At the back of a laser marker's head, 112 mm wide and 98.5 mm high with upper corners of 14 mm radius, a panel must let cooling air in through openings at most 3 mm wide and give access to a computer's ports and a key switch. Seen from inside and measured from the middle of the bottom edge, M3 threads lie at x ±50, heights 4.5 and 86; the network port fills x 36.6 to 50.1, height 13.75 to 29.75, and two USB blocks fill x 36.6 to 52.1, heights 33.3 to 47.7 and 51.3 to 65.7, all reaching 1.5 mm past the panel's inner face. The switch has a 16 mm barrel with two flats 14.2 mm apart and is turned by its key through 90°, while our other spares use the round 16 mm hole of IEC 60947-5-1; we build 1,000 heads a year.

Everything here is an opening in a flat panel, so it is laser-cut from 2 mm 5052-H32, tumbled and anodised, with no bend.

Air enters by eight slots of 44 × 2.5 mm in two groups of four, about 8 × 109 = 870 mm² in all. They sit in the middle, between the ports and the key switch.

The USB blocks have separate windows, 18.2 × 15 mm for the lower and 18.2 × 16 mm for the upper, with a 3 mm strip between them at heights 48 to 51. The blocks are 3.6 mm apart, and one shared window would leave that gap open to the air, 0.6 mm wider than allowed. The strip is wider than the sheet is thick, so the laser can leave it standing. The windows clear the blocks by 0.3 mm at the bottom and on both sides of the strip, but by 0.9 mm at the outer side. With 0.3 mm there too, the 1 mm corner radius would leave the blocks' outer corners at the bottom and at the strip only 0.01 mm, and the panel could catch there; now they have 0.29 mm. The network port has a stepped window of its own, 0.25 mm clear above and below in its narrow part.

The key's hole is 16.2 mm across with two flats 14.4 mm apart, which keep the switch from turning with its key. The price is that a fully round 16 mm spare does not pass this hole.

The part in FreeCAD (millimetres):

```python
"""Rear plate. Flat, seen from inside."""

import math

import FreeCAD as App
import Part
from FreeCAD import Vector

SIDES = (1, -1)
CLEAR = {1.6: 1.8, 2: 2.4, 2.5: 2.9, 3: 3.4, 4: 4.5, 5: 5.5}  # ISO 273 medium
HEAD_W = 112
HEAD_H = 98.5
HEAD_R = 14
HEAD_LOW_R = 2.5
COVER_T = 1.5
END_T = 2
END_SCREW_X, END_SCREW_Z, END_SCREW_DROP = 50, 4.5, 11
VENT_PITCH = 8
REAR_BANK_ZS, REAR_BANK_N, REAR_VENT = (16.5, 55), 4, (44, 2.5)
USB_WINDOWS = [(34.8, 53, 33, 48), (34.8, 53, 51, 67)]  # x from, to; z from, to; the strip between them fills the blocks' gap
LAN_WINDOW = [(36, 12), (45, 12), (46.5, 13.5), (53, 13.5), (53, 30), (46.5, 30), (45, 31.5), (36, 31.5)]
KEY_X, KEY_Z, KEY_FLATS, PANEL_HOLE = -37.5, 19.5, 14.4, 16.2


def line(a, b):
    return Part.LineSegment(Vector(*a), Vector(*b)).toShape()


def arc(a, b, c):
    return Part.Arc(Vector(*a), Vector(*b), Vector(*c)).toShape()


def arch(wide, z0, z1, top_r, low_r):
    """The head's section."""
    x = wide / 2
    top_m, low_m = (r * (1 - math.sqrt(0.5)) for r in (top_r, low_r))
    return Part.Face(Part.Wire([
        line((-x + low_r, z0), (x - low_r, z0)),
        arc((x - low_r, z0), (x - low_m, z0 + low_m), (x, z0 + low_r)),
        line((x, z0 + low_r), (x, z1 - top_r)),
        arc((x, z1 - top_r), (x - top_m, z1 - top_m), (x - top_r, z1)),
        line((x - top_r, z1), (-x + top_r, z1)),
        arc((-x + top_r, z1), (-x + top_m, z1 - top_m), (-x, z1 - top_r)),
        line((-x, z1 - top_r), (-x, z0 + low_r)),
        arc((-x, z0 + low_r), (-x + low_m, z0 + low_m), (-x + low_r, z0)),
    ]))


def round_ended(x, z, wide, high, r):
    """A hole's section with flats above and below and ends of radius r."""
    end, h = wide / 2, high / 2
    flat = end - r + math.sqrt(r**2 - h**2)
    return Part.Face(Part.Wire([
        line((x - flat, z - h), (x + flat, z - h)),
        arc((x + flat, z - h), (x + end, z), (x + flat, z + h)),
        line((x + flat, z + h), (x - flat, z + h)),
        arc((x - flat, z + h), (x - end, z), (x - flat, z - h)),
    ]))


REAR_SCREWS = [(s * END_SCREW_X, z) for z in (END_SCREW_Z, HEAD_H - COVER_T - END_SCREW_DROP) for s in SIDES]

through = Vector(0, 0, END_T)
plate = arch(HEAD_W, 0, HEAD_H, HEAD_R, HEAD_LOW_R).extrude(through)

holes = [
    round_ended(0, z + k * VENT_PITCH, *REAR_VENT, REAR_VENT[1] / 2).extrude(through)
    for z in REAR_BANK_ZS
    for k in range(REAR_BANK_N)
]
for x0, x1, z0, z1 in USB_WINDOWS:
    usb = Part.makeBox(x1 - x0, z1 - z0, END_T, Vector(x0, z0, 0))
    holes.append(usb.makeFillet(1, [e for e in usb.Edges if abs(e.CenterOfMass.z - END_T / 2) < 1e-6]))
lan = Part.makePolygon([Vector(x, z, 0) for x, z in LAN_WINDOW + LAN_WINDOW[:1]])
holes.append(Part.Face(lan).extrude(through))
holes += [Part.makeCylinder(CLEAR[3] / 2, END_T, Vector(x, z, 0)) for x, z in REAR_SCREWS]
# IEC 60947-5-1, size 16; two flats, which the standard lacks, take the key's torque
holes.append(round_ended(KEY_X, KEY_Z, PANEL_HOLE, KEY_FLATS, PANEL_HOLE / 2).extrude(through))

result = plate.cut(holes)
Part.show(result)
```
